When the handle of a sheet metal shrinker rises, the two upper jaws and the block on them, 2.3 N in all, must rise too, hung from the nose of the lever above. Measured from the jaws' side holes, which are 2.8 mm across and 6.5 mm deep, countersunk at 90° to 6 mm across, with mouths 42 mm apart at rest and 39 mm when closed, the top of the 25 mm wide nose is 51.4 mm up; a 39 mm wide block fills the middle to 27 mm up, and the guide's side channels end 23.5 mm from the centre. The hanger has to let the jaws slide together and be slipped forward off the nose by hand, through a hollow that deepens to 3 mm over the nose's front 14 mm. 3,000 a year.

The room beside the block is only 4 mm a side, so the hanger is a single loop of 1.8 mm spring steel wire. It springs over the nose and into the jaws without any fastener.

Its ends turn inward and reach to 15 mm from the centre, 6 mm into the holes at rest. When the jaws close, the holes slide 1.5 mm inward along the ends, which still reach 4.5 mm into them. The legs start 22 mm out, inside the channels, and lean in past the block to about 15 mm at the shoulders, just clear of the nose.

The crown dips 2.1 mm between the shoulders. It rests on the middle of the nose, and the dip passes through the hollow when the wire is pulled forward.

All bends lie in one plane with a 3.6 mm radius, twice the wire's diameter, so a wire former makes the whole shape.

The model, in FreeCAD:

```python
"""Suspension wire."""

from math import atan2, cos, radians, sin, tan
import FreeCAD as App
import Part
from FreeCAD import Vector

LEDGE, THROAT = 25.5, 25.5
FRONT_PIVOT = Vector(40.5, 98.5, 0)
BAR = 25
NOSE_UP = 12
PAD_X = -31
PAD_R = 15
DEPTH = 25.8
DEPTH_PLAY = 0.25
OPENING = 3
HOOK_DROP = 4.5
WIRE_D, WIRE_R, WIRE_LEAN = 1.8, 3.6, 6.5
WIRE_SIDE = [(15, 0), (22.3, 0), (20.4, 30), (14, 55)]  # tip, heel, knee, shoulder
PRESSURE = App.Placement(FRONT_PIVOT, App.Rotation(Vector(0, 0, 1), -NOSE_UP))
PAD = Vector(PAD_X, PAD_R - BAR / 2, 0)
STACK_TOP = PRESSURE.multVec(PAD).y - PAD_R
STACK = (STACK_TOP - LEDGE - OPENING) / 2  # one block with its jaws
JAW_X = THROAT - DEPTH_PLAY - DEPTH / 2
WIRE = Vector(JAW_X, STACK_TOP - STACK + HOOK_DROP, 0)
WIRE_CROWN = ((BAR + WIRE_D) / 2 - PRESSURE.inverse().multVec(WIRE).y) / cos(radians(NOSE_UP - WIRE_LEAN))


def rounded_wire(points, radius):
    """An open polyline with an arc at each inner corner."""
    edges = []
    start = points[0]
    for before, corner, after in zip(points, points[1:], points[2:]):
        u = (before - corner).normalize()
        v = (after - corner).normalize()
        half = u.getAngle(v) / 2
        arc_start = corner + u * (radius / tan(half))
        arc_end = corner + v * (radius / tan(half))
        arc_middle = corner + (u + v).normalize() * (radius / sin(half) - radius)
        edges.append(Part.LineSegment(start, arc_start).toShape())
        edges.append(Part.Arc(arc_start, arc_middle, arc_end).toShape())
        start = arc_end
    edges.append(Part.LineSegment(start, points[-1]).toShape())
    return Part.Wire(edges)


def wire_line():
    """The wire's centre line. Its dipped crown hangs on the nose."""
    dip = atan2(WIRE_SIDE[-1][1] - WIRE_CROWN, WIRE_SIDE[-1][0])
    middle = (0, WIRE_CROWN - WIRE_R * (1 / cos(dip) - 1))
    points = [*WIRE_SIDE, middle, *[(-x, y) for x, y in WIRE_SIDE[::-1]]]
    return rounded_wire([Vector(x, y, 0) for x, y in points], WIRE_R)


path = wire_line()
section = Part.Circle(Vector(*WIRE_SIDE[0], 0), Vector(1, 0, 0), WIRE_D / 2)
result = path.makePipeShell([Part.Wire(section.toShape())], True, False)
Part.show(result)
```
